- Body and flux return of a double brake magnet. Datum: its centre, x along the push axis.
- Two coils, 105.5 mm across, from x = 25 to 82.5 on each side, pressed towards the centre.
- Two steel-backed plunger bushes, 75 outside, 15 long, outer ends at x = ±25. Plungers of 70 mm run through.
- End caps at x = ±88: 128 across, spigot 105.92, six M5 screws on a 116 circle.
- Release shaft, 16 mm with O-rings, crossing level at x = 0. Washer seats 63 mm in front (20 across) and 60.5 behind (22 across).
- Foot 61 mm below the axis, 155 long: four M8 at 30 x 23.
- Terminal box 62 above, 100 long: four M4 at 34 x 14, M4 earth 4 mm forward, coil leads at x = ±26, sponge gasket 3 x 3 on an 82 x 25 line, squeezed to 2.1.
- 4.3 mWb per coil; 2,100 N sideways; 85 °C; dust.
- 3,000 a year.

The shell has to carry flux and hold both bushes and both caps on one axis. I turn it from S235 hollow bar, 128 outside and 106 in the coil chambers. At its weakest, where the flats, the gasket's groove and a lead hole thin it, the wall has about 3,830 mm², so 4.3 mWb gives 1.12 T.

A 50 mm ring stays standing in the middle. A separate ring would have to be fixed in place and cross-bored together with the tube. The bush seats take 15 mm at each end of it. The 20 mm between them leaves 2 mm on either side of the shaft's bore, and 1.2 mm where the rear wall's cone opens into the ring.

The foot, box and earth threads all end blind in this ring, so none opens into the magnet. Cones lead the shaft's O-rings into the front and rear walls. The lead holes cut 3 mm into the ring's faces, which gives the wires room to bend.

Flats are milled for foot, box and clip, with a round spot face for the shaft's head. The gasket's groove is 2.1 deep, so the box seats on metal and sets the squeeze.

The model, in FreeCAD:

```python
"""Shell."""

from math import cos, pi, radians, sin, tan

import FreeCAD as App
import Part
from FreeCAD import Vector

SHELL_D, SHELL_L = 128, 176
BORE, RING_L, RING_BORE = 106, 50, 70.8  # coil chambers, and the centre ring that is left standing between them
TOP_FLAT, LOW_FLAT, FRONT_FLAT, BACK_FLAT = 62, 61, 63, 60.5  # from the axis
SPOT_D, CLIP_ROOM = 22, 26  # seats of the shaft's head and clip
MOUTH_D, LEAD_IN_Y, LEAD_IN_L, LEAD_IN_ANGLE = 17.5, 34, 4.5, 14  # cones that lead the O-rings into the front and rear wall
LEAD_X, LEAD_D, LEAD_L = 26, 8, 15  # holes for the coil leads, which bend in the face of the ring
FOOT_L = 155
FOOT_SCREWS = (30, 23)
FOOT_THREAD_L, FOOT_DRILL_L, BOX_THREAD_L, BOX_DRILL_L = 16, 19, 10, 12.5  # blind in the centre ring
EDGE = 0.5
GUIDE_D, GUIDE_L = 75, 15  # the bush's steel back carries the flux, and its 0.3 of bronze and PTFE is the radial gap
CAP_PCD = 116
CAP_SCREWS = 6
CAP_THREAD_L, CAP_DRILL_L = 10, 13
SHAFT_D = 16
BOX_L = 100
SQUEEZED_T = 2.1
BASE_SEAL = (82, 25)
BASE_R = 6
GROOVE_W = 4
BOX_SCREWS = (34, 14)
EARTH_Y = -4
LEAD_IN_D = SHAFT_D + 2 * LEAD_IN_L * tan(radians(LEAD_IN_ANGLE))


def base_frame(width):
    """A band of that width along the line of the gasket under the box."""
    blocks = []
    for w in (width, -width):
        length, depth = (side + w for side in BASE_SEAL)
        block = Part.makeBox(length, depth, SQUEEZED_T, Vector(-length / 2, -depth / 2, TOP_FLAT - SQUEEZED_T))
        uprights = [e for e in block.Edges if abs(e.Vertexes[0].Z - e.Vertexes[1].Z) > 1]
        blocks.append(block.makeFillet(BASE_R + w / 2, uprights))
    outer, inner = blocks
    return outer.cut(inner)


def corners(length, width):
    """Centres of four screws at that spacing."""
    return [(x, y) for x in (-length / 2, length / 2) for y in (-width / 2, width / 2)]


end, ring = SHELL_L / 2, RING_L / 2
half = [
    (ring - GUIDE_L, RING_BORE / 2), (ring - GUIDE_L, GUIDE_D / 2), (ring - EDGE, GUIDE_D / 2),
    (ring, GUIDE_D / 2 + EDGE), (ring, BORE / 2), (end - EDGE, BORE / 2), (end, BORE / 2 + EDGE),
    (end, SHELL_D / 2 - EDGE), (end - EDGE, SHELL_D / 2),
]
profile = half + [(-x, y) for x, y in reversed(half)] + half[:1]
shell = Part.Face(Part.makePolygon([Vector(x, y, 0) for x, y in profile])).revolve(
    Vector(0, 0, 0), Vector(1, 0, 0), 360
)

shell = shell.cut(Part.makeBox(BOX_L, SHELL_D, 10, Vector(-BOX_L / 2, -SHELL_D / 2, TOP_FLAT)))
for d, depth in ((4, BOX_THREAD_L), (3.3, BOX_DRILL_L)):
    for x, y in corners(*BOX_SCREWS) + [(0, EARTH_Y)]:
        shell = shell.cut(Part.makeCylinder(d / 2, depth, Vector(x, y, TOP_FLAT), Vector(0, 0, -1)))
for x in (-LEAD_X, LEAD_X):
    shell = shell.cut(Part.makeCylinder(LEAD_D / 2, LEAD_L, Vector(x, 0, TOP_FLAT), Vector(0, 0, -1)))
shell = shell.cut(base_frame(GROOVE_W))

shell = shell.cut(
    Part.makeBox(FOOT_L + 1, SHELL_D, 10, Vector(-(FOOT_L + 1) / 2, -SHELL_D / 2, -LOW_FLAT - 10))
)
for d, depth in ((8, FOOT_THREAD_L), (6.8, FOOT_DRILL_L)):
    for x, y in corners(*FOOT_SCREWS):
        shell = shell.cut(Part.makeCylinder(d / 2, depth, Vector(x, y, -LOW_FLAT)))

shell = shell.cut(Part.makeBox(CLIP_ROOM, 10, SHELL_D, Vector(-CLIP_ROOM / 2, BACK_FLAT, -SHELL_D / 2)))
front, inward = Vector(0, -FRONT_FLAT, 0), Vector(0, 1, 0)
shell = shell.cut(Part.makeCylinder(SPOT_D / 2, 10, front, Vector(0, -1, 0)))
shell = shell.cut(Part.makeCylinder(SHAFT_D / 2, SHELL_D, front, inward))
shell = shell.cut(Part.makeCone(MOUTH_D / 2, 0, MOUTH_D / 2 / tan(radians(60 / 2)), front, inward))
shell = shell.cut(Part.makeCone(LEAD_IN_D / 2, SHAFT_D / 2, LEAD_IN_L, Vector(0, LEAD_IN_Y, 0), inward))

for x, direction in ((end, Vector(-1, 0, 0)), (-end, Vector(1, 0, 0))):
    for d, depth in ((5, CAP_THREAD_L), (4.2, CAP_DRILL_L)):
        for i in range(CAP_SCREWS):
            angle = 2 * pi * i / CAP_SCREWS
            centre = Vector(x, CAP_PCD / 2 * cos(angle), CAP_PCD / 2 * sin(angle))
            shell = shell.cut(Part.makeCylinder(d / 2, depth, centre, direction))

result = shell.removeSplitter()
Part.show(result)
```
